600 of these bodies are needed a year, three to a robot. Each joins the front flange of a servo motor to its rear lid, 270 mm apart, and holds the winding. The flange's joint face is the datum.

- Flange: 192 mm square, with a centring rim 154 mm across and 6 mm high, and four M6 threads on a 184 mm circle, at 22.5° from the socket side and every 90°.
- Winding: 160 mm across, bonded in from 10 to 150 mm, with its rear end reaching 168 mm; 87.5 N m at peak. The rotor runs 1 mm inside it.
- Rear bearing shield: 166 mm across, shrunk in against a ledge at 178 mm. A radial 8 mm dowel at 189 mm, 90° from the sockets, passes on 54 N m of brake torque.
- Lid: rim of 166 mm, clamped by long screws to the flange's threads.
- Sockets, on one side: power at 166 mm (40 mm flange, 20 mm lead hole, four M4 on 32 mm), signal at 248 mm (23 mm flange, 10 mm hole, four M3 on 17 mm).

Freezer air, IP65.

Four screws run the body's whole length. Drilling 270 mm deep 2,400 times a year makes no sense, so I extrude the profile with four 7 mm holes in it, saw it slightly too long and only face, bore and drill the rest. The front end is faced first; the body then sits on that face while the rear end is faced and the bore is cut, so both joints are flat and square to the axis.

The outside is an octagon 192 mm across flats. Its corners give the screw holes room: about 5.5 mm of metal remains between each hole and the largest bore. Its flats seat the 40 mm power socket without a milled pad.

The bore has three steps, 154, 160 and 166 mm, all cut in one chucking. With a rotor gap of 1 mm, flange, winding and rear bearing must share one axis. The steps also set the depths: the winding goes in from the rear, and the shield stops on its 3 mm ledge.

6061-T6 carries heat away from the winding. The wall is 16 mm at the winding and 13 mm behind it, enough for the sockets' blind threads, so no screw opens a leak. The dowel hole is reamed through the wall, so its pin goes in with locking adhesive, which seals it.

CAD program (CadQuery, mm):

```python
"""Main motor housing. z = 0 is the motor's mounting face; the flange's joint face, the brief's datum, lies at z = 22. The sockets are on the +x side."""

import math
import cadquery as cq

PITCH = {3: 0.5, 4: 0.7}

# pattern, screw, way
M40_POWER = (32, (4, 12), 20)
M17_SIGNAL = (17, (3, 10), 10)
SOCKET_FLANGE = 4
SOCKET_BACK = 22

side = 192
flange = 22
bearing_high = 16
stator_r = 80
shield = 200
long = 292
tie_r = 92
tie = 6
BORE_STEP = 3
DOWEL_D = 8

shield_top = shield + bearing_high + 6
wall = side / 2 - stator_r


def polar(radius, angle):
    return radius * math.cos(math.radians(angle)), radius * math.sin(math.radians(angle))


def ring(radius, count, start=0):
    return [polar(radius, start + k * 360 / count) for k in range(count)]


housing = (
    cq.Workplane("XY", origin=(0, 0, flange))
    .polyline(ring(side / 2 / math.cos(math.pi / 8), 8, 22.5))
    .close()
    .extrude(long - flange)
    .edges("|Z")
    .fillet(30)
)

# From the lid down: the seat of the shield, of the stator, and the flange's register.
rear, front = stator_r + BORE_STEP, stator_r - BORE_STEP
housing_bore = (
    cq.Workplane("XZ")
    .polyline([
        (0, long),
        (rear + 0.5, long),
        (rear, long - 0.5),
        (rear, shield),
        (stator_r + 0.5, shield),
        (stator_r, shield - 0.5),
        (stator_r, flange + 10),
        (front, flange + 10),
        (front, flange),
        (0, flange),
    ])
    .close()
    .revolve(360, (0, 0, 0), (0, 1, 0))
)
housing = housing.cut(housing_bore)

# ties
housing = (
    housing.copyWorkplane(cq.Workplane("XY", origin=(0, 0, long)))
    .pushPoints(ring(tie_r, 4, 22.5))
    .hole(tie + 1)
)

# dowel
housing = (
    housing.copyWorkplane(cq.Workplane("XZ", origin=(0, -side / 2, (shield + shield_top) / 2)))
    .circle(DOWEL_D / 2)
    .cutBlind(-(wall + 0.5))
)

# The power socket lies over the winding's head, and the signal socket in line with it at the tail.
socket_places = [
    (M40_POWER, shield - M40_POWER[2] / 2 - 2),
    (M17_SIGNAL, long - SOCKET_BACK),
]
for (pattern, screw, way), z in socket_places:
    plane = cq.Workplane("YZ", origin=(side / 2, 0, z))
    housing = housing.copyWorkplane(plane).circle(way / 2).cutBlind(-(wall + 1.5))

    # The drill that goes ahead of a tap, and how deep it goes.
    d, deep = screw[0], screw[1] - SOCKET_FLANGE + 1.5
    core_d, core_deep = round(d - PITCH[d] + 0.02, 1), deep + 2 * PITCH[d]
    housing = (
        housing.copyWorkplane(plane)
        .rect(pattern, pattern, forConstruction=True)
        .vertices()
        .cboreHole(core_d, d, deep, core_deep)
    )

result = housing
```
